A removable rear cover for the cabinet of an electric steam steriliser. Behind it are mains wiring, pipes and a hot, lagged vessel, which are fitted and serviced through this opening.

- The cabinet is 500 mm wide. Its side walls turn inward at the back as flat laps of 1 mm stainless sheet, 22 mm wide, which leaves 456 mm open between them.
- Measured from the cabinet's lower edge, the top deck's skirt begins at 737 mm. The skirt stands 1.2 mm out from the laps.
- The cover lies on the outside of the laps and must not stand out beyond the deck's skirt or the cabinet's sides.
- One person takes it off with a screwdriver.
- It carries no load except its own weight and an occasional lean.
- An M5 earth stud will be welded to its inner face.
- It is wiped with disinfectant in damp rooms. We need 1,500 a year.

A flat sheet is enough, because the laps hold both long edges and nothing hangs on the cover. I use 1 mm 304, which stays 0.2 mm inside the deck's skirt and stands up to damp and disinfectant. It weighs 496 × 736 × 1 mm × 7.9 g/cm³ = 2.9 kg, so one person can hold it while driving the screws.

At 496 mm wide it stops 2 mm short of each side of the cabinet and covers 20 mm of each lap. At 736 mm high it leaves 1 mm under the deck's skirt.

Six screws hold it, three a side and 340 mm apart. Their holes lie 10 mm from the panel's edge, in the middle of the overlap. They are 5 mm for 4.2 mm tapping screws, which leaves 0.4 mm all round for the folded cabinet's errors.

The outline and holes are laser cut in one go, without a fold or a tool. The rim is broken 0.3 mm on both faces, since this sheet is handled at every service.

The part in CadQuery (millimetres):

```python
"""Back panel, lying flat: x across, y up from the cabinet's lower edge, z out of the cabinet from the laps."""

import cadquery as cq

CAB = 500
CAB_T = 1
CAB_Z = 55
DECK_H = 21
DECK_Z = 813
EDGE_BREAK = 0.3  # on the sheets' cut edges that a hand meets
HALF = CAB / 2
BACK_H, BACK_X, BACK_SCREWS = DECK_Z - DECK_H - 1 - CAB_Z, HALF - 12, (30, 370, 710)
CLEAR_42 = 5

panel = (
    cq.Workplane("XY")
    .box(CAB - 4 * CAB_T, BACK_H, CAB_T, centered=(True, False, False))
    .edges("|X or |Y")
    .chamfer(EDGE_BREAK)
    .faces(">Z")
    .workplane(origin=(0, 0, 0))
    .pushPoints([(x, z) for x in (-BACK_X, BACK_X) for z in BACK_SCREWS])
    .hole(CLEAR_42)
)

result = panel
```
